The front of a robot's right foot hinges upward as the heel lifts. This part is the upper body of that toe. Datum: the middle of the hinge pin, in mm.

- Pin: barrel Ø14, 60 long, to be held by two M3 screws 14 to each side. They come from behind and above, 34° over level.
- Outside the barrel, a spring sits 33 to each side. Its front leg, of 1.5 wire, runs 20 forward, 6.5 below the pin, and presses the toe down. Beyond the springs stand fixed lugs with eyes of 7.5 radius.
- Underneath: a metal plate 24 below the pin, 93 wide and reaching 75 ahead. M3 screws come up through it 22 to each side, 26 ahead, and on the middle line, 56 ahead.
- Travel: 34° upward. There the toe must stop on a level floor in the foot, 22 below the pin, in a pocket 53 wide whose roof is 1.5 above the pin. At rest the toe's back stands against the foot's upright front face, which lies plumb under the pin's axis and ends 8.2 below it. Over the pocket's width this face is cut back by 7.5 on its whole height, and the pocket's floor begins there.
- It may be kicked against furniture.
- Ten a year.

A rounded dome with a hinge and a stop is one piece when printed in PA12, and needs no mould.

The dome follows the plate's outline, 0.8 mm inside it and 1.4 mm at its blunt tip, so the metal edge meets an obstacle first. Its wall is 3 mm. The first 21 mm ahead of the pin stay solid apart from the room for springs and lugs, because the pin's screws and the stop load that part.

The pin lies in a half-round cradle that opens backward and upward at 34°, in line with its screws. They pull it straight into its seat, into two inserts.

A tab 52 mm wide reaches 31 mm behind the pin. Its underside slopes at 34°, so at full bend it lies flat on the foot's floor and spreads the blow over its whole width.

Slots take the front spring legs, which press on the slots' floors 7.25 mm below the pin, and round cut-outs clear the lugs. Three posts of Ø9 take inserts for the screws from below.

The part in FreeCAD (millimetres):

```python
"""Right toe cap, drawn as the left one and mirrored at the end.

The toe points to -y, and z is up. The middle of the hinge pin lies at (3, -98, -7), and after the mirroring at (-3, -98, -7).
"""

import math
import FreeCAD as App
import Part
from FreeCAD import Vector

ANKLE_Z = 44
TOE_RANGE = 34
INSERT_LENGTH = {2.5: 4, 3: 5, 4: 8, 5: 10}
SOLE_T = 3
TOE_BASE_T = 8.5
TOE_PLATE_T = 1.5
TOE_Y = -98
TOE_Z = -7
TOE_X = 3
TOE_TIP = -173
FOOT_W = 93
TOE_HIGH = 33
TOE_FALL = 0.36  # the share of its height that the cap loses toward the tip
TOE_CREST = 9  # its crest lies so far inward
TOE_LEDGE = 0.8  # the bright plate stands so far out under it
TOE_FULLNESS = 2.3
TOE_WALL, TOE_SCREWS = 3, [(-22, -124), (22, -124), (0, -154)]
TOE_PIN = [(14, 30), (10, 36.5), (8, 43.5)]  # diameter, half length
TOE_PIN_SCREW_X = 14
TOE_TAB = (52, 31, 1)  # the stop tab, from the toe pin: width, reach, top
TOE_STOP = 22  # the tab lands flat on a floor so far under the pin
LUG_R = 7.5
SPRING_WIRE = 1.5
SPRING_D = 13
SPRING_LEG = 20
SPRING_SLOT = 7.4


def insert_seat(at, way, thread, beyond=3):
    """The hole for a threaded insert, from its mouth along way; the tool starts 1 mm outside."""
    return Part.makeCylinder((thread + 1) / 2, INSERT_LENGTH[thread] + beyond + 1, at - way, way)


def block(x, y, z):
    """A box between two values of each axis."""
    return Part.makeBox(x[1] - x[0], y[1] - y[0], z[1] - z[0], Vector(x[0], y[0], z[0]))


def oval(fullness, angles):
    """Points of a unit superellipse: fullness 2 is a circle, 6 nearly a square."""
    rays = [(math.cos(math.radians(a)), math.sin(math.radians(a))) for a in angles]
    return [(c / r, s / r) for c, s in rays for r in [(abs(c) ** fullness + abs(s) ** fullness) ** (1 / fullness)]]


def spline(points, start, end):
    """A cubic spline through points at the parameters 0, 1, 2..., with its end derivatives given in full."""
    last = len(points) - 1
    shares, slopes = [0.0], [start]
    for k in range(1, last):
        shares.append(1 / (4 - shares[-1]))
        slopes.append(((points[k + 1] - points[k - 1]) * 3 - slopes[-1]) * shares[-1])
    slopes.append(end)
    for k in range(last - 1, 0, -1):
        slopes[k] = slopes[k] - slopes[k + 1] * shares[k]
    poles = [points[0], points[0] + start * (1 / 3)]
    for k in range(1, last):
        poles.append(points[k] * 2 - points[k + 1] + (slopes[k] * 2 + slopes[k + 1]) * (1 / 3))
    poles += [points[-1] - end * (1 / 3), points[-1]]
    curve = Part.BSplineCurve()
    curve.buildFromPolesMultsKnots(
        poles, [4] + [1] * (last - 1) + [4], [float(k) for k in range(last + 1)], False, 3
    )
    return curve.toShape()


def arch(y, x0, x1, floor, top, fullness, crest):
    """A foot's section at y: upright at the floor, round above, with its crest shifted inward."""
    half, high = (x1 - x0) / 2, top - floor
    points = [
        Vector((x0 + x1) / 2 + half * u - crest * v * v, y, floor + high * v)
        for u, v in oval(fullness, range(0, 181, 15))
    ]
    curve = spline(points, Vector(0, 0, high * math.pi / 12), Vector(0, 0, -high * math.pi / 12))
    return Part.Wire([curve, Part.makeLine(points[-1], points[0])])


FOOT_FLOOR = SOLE_T - ANKLE_Z
TOE_RIM = FOOT_FLOOR + TOE_BASE_T + TOE_PLATE_T
SPRING_X = (TOE_PIN[0][1] + TOE_PIN[1][1]) / 2
SPRING_FLOOR = TOE_Z - (SPRING_D + SPRING_WIRE) / 2


def spring_slot(side):
    return [TOE_X + side * SPRING_X + s * SPRING_SLOT / 2 for s in (-1, 1)]


def toe_body(inset):
    """A dome on the toe's outline, or a surface so far inside it."""
    sections, width, length = [], FOOT_W / 2 - TOE_LEDGE - inset, TOE_Y - TOE_TIP - TOE_LEDGE - inset
    for u, v in oval(TOE_FULLNESS, range(-5, 85, 5)):
        high = (TOE_HIGH - inset) * (1 - TOE_FALL * abs(v) ** 1.5) * (1 - abs(v) ** 4.5) ** (1 / TOE_FULLNESS)
        sections.append(
            arch(
                TOE_Y - length * v, TOE_X - width * u, TOE_X + width * u, TOE_RIM - inset / 3, TOE_RIM + high, TOE_FULLNESS,
                TOE_CREST * (1 - v * v)
            )
        )
    return Part.makeLoft(sections, True, False, False, 8)


def make_left_toe_cap():
    """A hollow dome, screwed to the toe pin, with the tab that ends the toe's travel."""
    spots, (tab_w, reach, top), r = [(TOE_X + x, y) for x, y in TOE_SCREWS], TOE_TAB, TOE_PIN[0][0] / 2
    cos, sin = math.cos(math.radians(TOE_RANGE)), math.sin(math.radians(TOE_RANGE))
    root = TOE_RIM - TOE_Z
    heel = (TOE_STOP + root * cos) / sin
    left, right = TOE_X - tab_w / 2, TOE_X + tab_w / 2

    room = toe_body(TOE_WALL).cut(block((-60, 60), (TOE_Y - 21, 0), (-50, 50)))
    for x, y in spots:
        room = room.cut(Part.makeCylinder(4.5, 60, Vector(x, y, -50)))

    # The dome runs on into the root of the tab, as far as the tab's heel
    cap = toe_body(0)
    cap = cap.cut(block((-60, 60), (TOE_Y + heel, 0), (-50, 50)))
    cap = cap.cut(block((-60, left), (TOE_Y, 0), (-50, 50)))
    cap = cap.cut(block((right, 60), (TOE_Y, 0), (-50, 50)))
    cap = cap.cut(block((-60, 60), (TOE_Y, 0), (TOE_Z + top, 50)))
    cap = cap.cut(room)

    profile = [(heel, root), (reach, (reach * sin - TOE_STOP) / cos), (reach, top), (heel, top), (heel, root)]
    tab = Part.Face(Part.makePolygon([Vector(left, TOE_Y + y, TOE_Z + z) for y, z in profile]))
    tab = tab.extrude(Vector(tab_w, 0, 0))
    tip = [
        e for e in tab.Edges
        if abs(e.CenterOfMass.y - TOE_Y - reach) < 1e-4 and abs(e.Length - tab_w) < 1e-4
    ]
    tab = tab.makeFillet(1, tip)
    cap = cap.fuse(tab).removeSplitter()

    # The pin's cradle opens along the tab
    pin = Vector(-60, TOE_Y, TOE_Z)
    along, side = Vector(0, cos, sin), Vector(0, sin, -cos)
    low, high = pin + side * r, pin - side * r
    cradle = Part.Wire([
        Part.Arc(low, pin - along * r, high).toShape(),
        Part.makeLine(high, high + along * reach),
        Part.makeLine(high + along * reach, low + along * reach),
        Part.makeLine(low + along * reach, low),
    ])
    cap = cap.cut(Part.Face(cradle).extrude(Vector(120, 0, 0)))
    cap = cap.cut(block((-60, 60), (TOE_Y - 4, TOE_Y + 1), (TOE_Z, 50)))
    for s in (1, -1):
        x0, x1 = sorted((TOE_X + s * TOE_PIN[0][1], s * 60))
        cap = cap.cut(Part.makeCylinder(LUG_R + 0.75, x1 - x0, Vector(x0, TOE_Y, TOE_Z), Vector(1, 0, 0)))
        cap = cap.cut(block(spring_slot(s), (TOE_Y - SPRING_LEG - 2, TOE_Y), (SPRING_FLOOR, 10)))

    for x, y in spots:
        cap = cap.cut(insert_seat(Vector(x, y, TOE_RIM), Vector(0, 0, 1), 3))
    for s in (1, -1):
        mouth = Vector(TOE_X + s * TOE_PIN_SCREW_X, TOE_Y, TOE_Z) + along * (0.5 - r)
        cap = cap.cut(insert_seat(mouth, along * -1, 3))
    return cap.removeSplitter()


piece = make_left_toe_cap()

result = piece.mirror(Vector(0, 0, 0), Vector(1, 0, 0))
Part.show(result)
```
